The raised runway of a travelling loading arm needs crosspieces that tie its two long beams together and carry them out past the columns.

- The long beams are box section 160 x 80 x 6, lying flat, with their inner flanks 940 mm apart.
- A flat deck plate lies on top of everything, and the column tops are level with the beams' undersides, so the height between is 80.
- The columns' outer walls stand 300 from the runway's centre line. The rails run 580 from it.
- One rail carries up to 24 kN as the carriage passes. Over each column two crosspieces share this.
- Fertilizer dust settles on all surfaces.
- 320 a year.

The rail stands 580 − 300 = 280 mm outside the column's wall, so this piece works as a short cantilever. Half of 24 kN at that lever is 3.4 kN m.

I use the long beams' own section, 160 x 80 x 6 in S235. It fills the 80 mm between column top and deck, and the shop stocks only one bar. Lying flat it has a modulus of about 70,000 mm³, which gives 48 MPa without counting the deck plate.

The piece is sawn square to 940 and has no holes. Welded all round to the long beams, with the hollows at their rounded edges filled, its ends are closed, so dust and damp stay out of the inside and only the outside is painted.

The model, in CadQuery:

```python
"""Cross beam."""

import cadquery as cq

PLATE_T = 20
PLATFORM_W = 1260
PLATFORM_H = 100
BEAM_W = 160
BEAM_WALL = 6
BEAM_H = PLATFORM_H - PLATE_T
LENGTH = PLATFORM_W - 2 * BEAM_W

bore = (
    cq.Workplane("YZ")
    .rect(BEAM_W - 2 * BEAM_WALL, BEAM_H - 2 * BEAM_WALL)
    .extrude(LENGTH)
    .edges("|X")
    .fillet(BEAM_WALL)
)

result = (
    cq.Workplane("YZ")
    .rect(BEAM_W, BEAM_H)
    .extrude(LENGTH)
    .edges("|X")
    .fillet(2 * BEAM_WALL)
    .cut(bore)
)
```
